In a helium pump, a ring rides on the shaft's eccentric and rolls round the cylinder, sweeping the gas ahead of it.

- Cylinder: 60 mm bore, 35 mm high, closed by flat iron faces.
- Eccentric: 35.98 mm diameter, 5 mm off the shaft's axis, hardened steel. The ring turns freely on it.
- Running gaps must lie between 0.02 and 0.06 mm: at the bore, and in total over both ends. Oil fills them; there are no other seals.
- The space inside the ring is at discharge pressure, up to 15 bar above the suction side.
- A hardened steel vane with a 4 mm nose radius slides on the outside, pressed by up to 50 N of spring and 1.5 × 5 × 35 = 262 N of gas.
- 2850 rpm, 8,760 hours a year, in hot oil and helium.
- 150 a year.

Everything here depends on gaps that only oil seals, so the shape stays a plain ring that can be ground all over. I turn it from GJL-300 bar, whose graphite suits sliding on steel and iron.

The outside is 60 − 2 × (5 + 0.04) = 49.92 mm, which leaves 0.04 mm at the bore. The height is 34.96 mm, for 0.04 mm of end play. The 36 mm bore has 0.02 mm of play on the eccentric.

The vane presses along a line with up to 312 / 35 = 8.9 N/mm, without a pause, so the ring is induction hardened before grinding.

The wall is 7 mm thick. Its end faces are the only barrier between the oil inside the ring and the suction gas, and after the bore's chamfers they are still 6.5 mm wide. Those 0.5 mm chamfers are on the inside only: on the outer corners they would open a leak path past the vane and along the cylinder.

The model, in OpenSCAD:

```openscad
// Roller.

$fn = 96;

pump_bore = 60;
pump_h = 35;
throw = 5;
play = 0.04;
roller_gap = 0.04;
roller_d = pump_bore - 2 * (throw + roller_gap);
eccentric = 36;
chamfer = 0.5;

module ring(od, inside, z0, z1, c) {
    rotate_extrude()
        polygon([
            [inside / 2 + c, z0],
            [od / 2, z0],
            [od / 2, z1],
            [inside / 2 + c, z1],
            [inside / 2, z1 - c],
            [inside / 2, z0 + c]
        ]);
}

ring(roller_d, eccentric, 0, pump_h - play, chamfer);
```
